This 55 mm square section closes the rear of a servo motor against hose water, holds the floating rear bearing and carries the encoder and two cable receptacles; 6,000 are made a year. From its front face: a 51 mm socket ahead, 4.3 deep; a 22 x 7 mm bearing at 17 to 24, with a wave spring needing a 2 mm gap behind and 44 N of side load; an encoder seated at 30.5, with two M2.5 screws on a 40 mm circle at 45° and 225° and eleven thin leads coming forward at 135° (anticlockwise from the right, seen from the rear); and a cover with a 46.96 mm spigot at 39.5, on M3 screws at (±22, 22) and (±22, -18.5). The receptacles stand on the top, 27.5 above the axis, at x ±14 and station 18.2, each with a 13 mm grommet and four M2.5 screws on a 19.8 mm square; M3 tie screws pass at (±23.2, 16.3) and (±16.3, -23.2), and an earth lug needs an M3 seat. Into the front room reach the brake's 45.4 mm plate, to 3.8, its screw heads, one of them 20 above the axis, to 5.4, and three lead plugs, up to 22.5 out from the axis, to 13.3; the shaft's 6 mm end runs on through to the encoder.

So many bosses and openings call for a die casting, in A380, with a side core for the openings in the top. Seats and joints are turned, and the top is milled flat for the receptacles' seals.

A wall from 26 to 30.5 parts the bearing's side from the encoder's. A hub, 28 mm across, reaches forward from it round the 22 mm bearing seat. The seat has a groove for an O-ring, which resists creep while the bearing slides.

The receptacles' inner screw holes go 6.4 mm deep, but the shell over the front room is only about 4.8 mm thick there. A rib under the top keeps those holes blind and the room sealed.

A slot in the wall takes the encoder leads. The earth lug has a pad with an 8 mm spot face, left free of paint for good contact. The tie screws' heads are sunk 3.5 mm, so that the cover closes over them.

The model, in CadQuery:

```python
"""Rear housing."""

import cadquery as cq
from math import cos, radians, sin, tan

SIDE = 55.0
CAST_CORNER_R = 5.5
HALF = SIDE / 2
FLANGE_T = 9.0
HOUSING_L = 95.0
BRAKE_HOUSING_L = 27.5
REAR_L = 39.5
BRAKE_HOUSING_AT = FLANGE_T + HOUSING_L
REAR_AT = BRAKE_HOUSING_AT + BRAKE_HOUSING_L
STOCK, LEAD_IN = 0.5, 0.5  # machining stock on castings; chamfer on spigots and seats
DRAFT, LONG_DRAFT, CORE_DRAFT = 1.0, 0.6, 2.0
CAST_FILLET, CORE_TIP_R = 1.0, 0.6
CLEAR_R = 40.0  # a turned face runs out beyond the corners
END_SPIGOT_D, MID_SPIGOT_D, SPIGOT_L, SPIGOT_PLAY = 47.0, 51.0, 4.0, 0.04
SPIGOT_WALL, SOCKET_L = 2.2, 4.3
SEAL_DEPTH = 0.8
SEAL_W = 1.5
SEAL_LAND = 1.0
FLANGE_SCREW_ANGLE = 30
M3_HEAD_D = 6.0
M3_HEAD_DEPTH = 3.5
EDGE_BREAK = 0.3
TIE_WIDE = 23.2
TIE_NARROW = 16.3
TIE_CLEAR = 3.6
TIES = [(TIE_WIDE, TIE_NARROW), (-TIE_WIDE, TIE_NARROW), (-TIE_NARROW, -TIE_WIDE), (TIE_NARROW, -TIE_WIDE)]
REAR_BEARING = (8.0, 22.0, 7.0)
REAR_BEARING_AT = 148.5
CREEP_RING_AT = REAR_BEARING_AT + REAR_BEARING[2] / 2
REAR_HUB_D, REAR_HUB_Z, REAR_WALL_Z, ENCODER_SEAT_Z, STUB_HOLE_D = 28.0, 12.5, 26.0, 30.5, 14.0
ENCODER_ROOM_D, RIB_W, RIB_Y, RIB_Z = 45.6, 13.0, 20.3, 5.9
PORT_D, PORT_FLOOR, PAD_EDGE_R, PAD_STOCK = 13.0, 13.5, 0.8, 1.3
SIGNAL_ANGLE, SIGNAL_R, SIGNAL_WINDOW = 135, 19.6, (12.0, 4.4)
EARTH_R, EARTH_ANGLE, EARTH_SEAT_Z, EARTH_SEAT_D, EARTH_PAD_W = 18.4, -20, 24.5, 8.0, 6.4  # a spot face, masked from the paint
COVER_SCREW_X = 22.0
COVER_SCREW_UP = 22.0
COVER_SCREW_DOWN = 18.5
COVER_SCREWS = [(s * COVER_SCREW_X, y) for y in (COVER_SCREW_UP, -COVER_SCREW_DOWN) for s in (1, -1)]
COVER_THREAD = 7.0
COVER_DRILL = 8.5
CORED_D, SMALL_CORED_D, CORED_HOLE_D, COVER_LEAD_D, FOOT_LEAD_D, CORED_SKIN = 5.0, 3.8, 3.1, 2.3, 1.4, 1.4
CORED_AT, CORED_SIDE, CORED_FROM, CORED_LOW, SMALL_CORED_R = 22.6, 15.6, 18.8, 23.4, 26.9
SHORT_CORED_L, CORED_L, DEEP_CORED_L = 10.5, 14.0, 23.0
ENCODER_PCD = 40.0
ENCODER_ANGLE = 45
SWIVEL_AT = 149.7
SWIVEL_X = 14.0
FOOT_PITCH = 19.8
FOOT_THREAD = 4.6
FOOT_DRILL = 5.8


def polar(r, angle):
    return r * cos(radians(angle)), r * sin(radians(angle))


def lean(height, draft):
    """How far a drafted wall moves over a height."""
    return height * tan(radians(draft))


ENCODER_SCREWS = [polar(ENCODER_PCD / 2, ENCODER_ANGLE + a) for a in (0, 180)]
EARTH_STUD = polar(EARTH_R, EARTH_ANGLE)
FOOT_SCREWS = [(a * FOOT_PITCH / 2, b * FOOT_PITCH / 2) for a in (1, -1) for b in (1, -1)]
PORTS = [(SWIVEL_AT - REAR_AT, s * SWIVEL_X) for s in (1, -1)]  # z, x on the rear housing's top
PAD_SCREWS = [(z + b, x + a) for z, x in PORTS for a, b in FOOT_SCREWS]
SIDE_POCKETS = [polar(SMALL_CORED_R, a) for a in (-FLANGE_SCREW_ANGLE, 180 + FLANGE_SCREW_ANGLE)]
UPPER_FRONT_POCKETS = [(s * CORED_FROM, CORED_AT) for s in (1, -1)]
REAR_FACE_POCKETS = [([(s * CORED_SIDE, CORED_AT) for s in (1, -1)], CORED_D, CORED_L),
                     ([*SIDE_POCKETS, *[(s * CORED_AT, -CORED_LOW) for s in (1, -1)]], SMALL_CORED_D, CORED_L),
                     (TIES, CORED_HOLE_D, CORED_L), (COVER_SCREWS, COVER_LEAD_D, COVER_DRILL)]  # places, diameter, depth


def half_section(points, rounded=(), radius=CAST_FILLET):
    """A closed outline of (r, z) points to revolve; the corners listed in rounded get the casting fillet."""
    section = cq.Sketch().polygon([*points, points[0]])
    for k in rounded:
        corner = cq.selectors.NearestToPointSelector((*points[k], 0))
        section = section.reset().vertices(corner).fillet(radius)
    return cq.Workplane("XZ").placeSketch(section.reset())


def spigot_line(d, face, way):
    """The turned line of a spigot that stands on a joint face, from its tip out to the corners."""
    r, tip = (d - SPIGOT_PLAY) / 2, face + way * SPIGOT_L
    return [(r - 2 * LEAD_IN, tip + way * LEAD_IN), (r, tip - way * LEAD_IN), (r, face), (CLEAR_R, face)]


def spigot_waste(d, face, way):
    line = spigot_line(d, face, way)
    return half_section([*line, (CLEAR_R, line[0][1])]).revolve()


def seal_groove(d, face, way):
    near, far = face + way * SEAL_LAND, face + way * (SEAL_LAND + SEAL_W)
    return half_section([(d / 2 - SEAL_DEPTH, near), (d / 2, near), (d / 2, far), (d / 2 - SEAL_DEPTH, far)]).revolve()


def spigot_ring(d, face, way, length=SPIGOT_L):
    """The cast ring that a spigot is turned from."""
    r, skin, tip = d / 2 + STOCK, face + way * STOCK, face + way * length
    root = r + lean(length - STOCK, CORE_DRAFT)
    return half_section([(0, face), (root + 0.7, face), (root + 0.7, skin), (root, skin), (r, tip), (0, tip)],
                        [3], 0.6).revolve()


def bore_waste(line):
    """All that lies between a bored line and the axis."""
    return half_section([(0, line[0][1]), *line, (0, line[-1][1])]).revolve()


def tapped_hole(d, core, thread, drill):
    """A blind hole below z = 0: the thread at its major diameter, then the tap drill and its point."""
    return half_section([(0, 0), (d / 2, 0), (d / 2, -thread), (core / 2, -thread), (core / 2, -drill),
                         (0, -drill - 0.3 * core)]).revolve().val()


def pins(places, d, z):
    """The feet of a die's core pins."""
    return cq.Workplane(origin=(0, 0, z)).pushPoints(places).circle(d / 2)


def cores(feet, depth):
    """Drafted core pins with rounded tips, standing on a sketch."""
    steel = feet.extrude(depth, taper=CORE_DRAFT)
    return steel.faces(">Z" if depth > 0 else "<Z").edges().fillet(CORE_TIP_R)


def corner_pockets(z):
    """Cored slots beside the tie screws, which keep the walls of a casting's corners even."""
    middle, length = (CORED_FROM + CORED_AT) / 2, CORED_AT - CORED_FROM
    return (cq.Workplane(origin=(0, 0, z))
            .pushPoints([(CORED_AT, -middle), (-CORED_AT, -middle)])
            .slot2D(length + CORED_D, CORED_D, 90))


M3_COVER_HOLE = tapped_hole(3, 2.5, COVER_THREAD, COVER_DRILL)
M25_FOOT_HOLE = tapped_hole(2.5, 2.05, FOOT_THREAD, FOOT_DRILL)
ROOM_R = MID_SPIGOT_D / 2 - SPIGOT_WALL
REAR_SEAT_LINE = [(REAR_BEARING[1] / 2 + 2 * LEAD_IN, REAR_HUB_Z - LEAD_IN), (REAR_BEARING[1] / 2, REAR_HUB_Z + LEAD_IN),
                  (REAR_BEARING[1] / 2, REAR_WALL_Z), (STUB_HOLE_D / 2, REAR_WALL_Z), (STUB_HOLE_D / 2, ENCODER_SEAT_Z + 1)]
ENCODER_ROOM_LINE = [(END_SPIGOT_D / 2 + 2 * LEAD_IN, REAR_L + LEAD_IN), (END_SPIGOT_D / 2, REAR_L - LEAD_IN),
                     (END_SPIGOT_D / 2, REAR_L - SOCKET_L), (ENCODER_ROOM_D / 2, REAR_L - SOCKET_L),
                     (ENCODER_ROOM_D / 2, ENCODER_SEAT_Z), (STUB_HOLE_D / 2 + EDGE_BREAK, ENCODER_SEAT_Z),
                     (STUB_HOLE_D / 2 - EDGE_BREAK, ENCODER_SEAT_Z - 2 * EDGE_BREAK)]


def top_cores():
    """The side core of the lead ports and the foot screws' leads. It stops short of the room, and the cutter takes out the skin."""
    ports = (cq.Workplane("ZX", origin=(0, PORT_FLOOR + STOCK, 0))
             .pushPoints(PORTS).circle(PORT_D / 2 - 1).extrude(SIDE, taper=-CORE_DRAFT))
    leads = (cq.Workplane("ZX", origin=(0, HALF - FOOT_DRILL + STOCK, 0))
             .pushPoints(PAD_SCREWS).circle(FOOT_LEAD_D / 2).extrude(SIDE, taper=-CORE_DRAFT))
    room = cq.Workplane().circle(ROOM_R + CORED_SKIN - STOCK).extrude(REAR_L)
    return ports.union(leads).cut(room)


def cast_rear_housing():
    """The die casting: the parting lies on the rear face, and the top carries stock for the receptacles' pad."""
    parting, floor, back = REAR_L + STOCK, REAR_WALL_Z - STOCK, ENCODER_SEAT_Z + STOCK
    hub, seat, hole, room = REAR_HUB_D / 2, REAR_BEARING[1] / 2 - STOCK, STUB_HOLE_D / 2 - STOCK, ENCODER_ROOM_D / 2 - STOCK
    outline = (cq.Sketch().rect(SIDE, SIDE + PAD_STOCK)
               .vertices("<Y").fillet(CAST_CORNER_R).reset()
               .vertices(">Y").fillet(2 * PAD_EDGE_R).reset())
    casting = (cq.Workplane(origin=(0, PAD_STOCK / 2, parting))
               .placeSketch(outline).extrude(-(REAR_L + 2 * STOCK), taper=LONG_DRAFT))
    casting = casting.union(spigot_ring(MID_SPIGOT_D, 0, -1))
    inside = half_section([(0, -SPIGOT_L), (ROOM_R, -SPIGOT_L), (ROOM_R - lean(SPIGOT_L + REAR_WALL_Z, DRAFT), REAR_WALL_Z),
                           (hub + lean(REAR_WALL_Z - REAR_HUB_Z, CORE_DRAFT), REAR_WALL_Z), (hub, REAR_HUB_Z), (seat, REAR_HUB_Z),
                           (seat - lean(floor - REAR_HUB_Z, CORE_DRAFT), floor), (hole, floor),
                           (hole - lean(back - floor, CORE_DRAFT), back), (room, back),
                           (room + lean(parting - back, 2 * CORE_DRAFT), parting), (0, parting)], [2, 3, 6, 9]).revolve()
    casting = casting.cut(inside)
    # A rib under the top keeps the inner screws of the receptacles' feet in blind holes
    rib_h = HALF - RIB_Y - 1
    rib = (cq.Workplane(origin=(0, RIB_Y - 0.5 + rib_h / 2, REAR_WALL_Z + 1))
           .placeSketch(cq.Sketch().rect(RIB_W + 2, rib_h).vertices().fillet(1.5).reset())
           .extrude(RIB_Z - REAR_WALL_Z - 1, taper=DRAFT))
    casting = casting.union(rib)
    earth_pad = (cq.Workplane(cq.Plane((*EARTH_STUD, REAR_WALL_Z + 1), (*polar(1, EARTH_ANGLE), 0), (0, 0, 1)))
                 .placeSketch(cq.Sketch().rect(HALF - hub - 1, EARTH_PAD_W).vertices().fillet(1).reset())
                 .extrude(EARTH_SEAT_Z - STOCK - REAR_WALL_Z - 1, taper=2 * CORE_DRAFT))
    casting = casting.union(earth_pad)
    window = (cq.Workplane(cq.Plane((*polar(SIGNAL_R, SIGNAL_ANGLE), back + CAST_FILLET),
                                    (*polar(1, SIGNAL_ANGLE), 0), (0, 0, 1)))
              .slot2D(*SIGNAL_WINDOW, 90)
              .extrude(REAR_WALL_Z - back - 2 * CAST_FILLET, taper=CORE_DRAFT))
    casting = casting.cut(window)
    casting = casting.cut(cores(corner_pockets(-STOCK), DEEP_CORED_L))
    casting = casting.cut(cores(pins(UPPER_FRONT_POCKETS, CORED_D, -STOCK), SHORT_CORED_L))
    casting = casting.cut(cores(pins(TIES, CORED_HOLE_D, -STOCK), CORED_L))
    for places, d, depth in REAR_FACE_POCKETS:
        casting = casting.cut(cores(pins(places, d, parting), -depth))
    return casting.cut(top_cores())


rear_face = cq.Workplane(origin=(0, 0, REAR_L))
top_face = cq.Workplane("ZX", origin=(0, HALF, 0))

# The rear face and the top are milled to size
envelope = cq.Workplane().box(2 * SIDE, 2 * SIDE, 2 * SIDE).translate((0, HALF - SIDE, REAR_L - SIDE))
housing = (
    cast_rear_housing()
    .intersect(envelope)
    .cut(spigot_waste(MID_SPIGOT_D, 0, -1))
    .cut(seal_groove(MID_SPIGOT_D, 0, -1))
    .cut(bore_waste(REAR_SEAT_LINE))
)
creep_ring = (cq.Workplane(origin=(0, 0, CREEP_RING_AT - REAR_AT - SEAL_W / 2))
              .circle(REAR_BEARING[1] / 2 + SEAL_DEPTH).extrude(SEAL_W))
housing = housing.cut(creep_ring).cut(bore_waste(ENCODER_ROOM_LINE))
earth_seat = cq.Workplane(origin=(*EARTH_STUD, EARTH_SEAT_Z)).circle(EARTH_SEAT_D / 2).extrude(-2 * STOCK)
housing = housing.cut(earth_seat)
housing = (housing.copyWorkplane(rear_face).pushPoints(TIES)
           .cboreHole(TIE_CLEAR, M3_HEAD_D, M3_HEAD_DEPTH, REAR_L))
housing = housing.cut(rear_face.pushPoints(COVER_SCREWS).eachpoint(lambda loc: M3_COVER_HOLE.moved(loc), True))
seat_holes = (cq.Workplane(origin=(0, 0, ENCODER_SEAT_Z))
              .pushPoints(ENCODER_SCREWS).circle(2.5 / 2)
              .pushPoints([EARTH_STUD]).circle(3 / 2)
              .extrude(EARTH_SEAT_Z - ENCODER_SEAT_Z))
housing = housing.cut(seat_holes)
housing = housing.copyWorkplane(top_face).pushPoints(PORTS).hole(PORT_D, HALF - PORT_FLOOR)
housing = housing.cut(top_face.pushPoints(PAD_SCREWS).eachpoint(lambda loc: M25_FOOT_HOLE.moved(loc), True))

result = housing
```
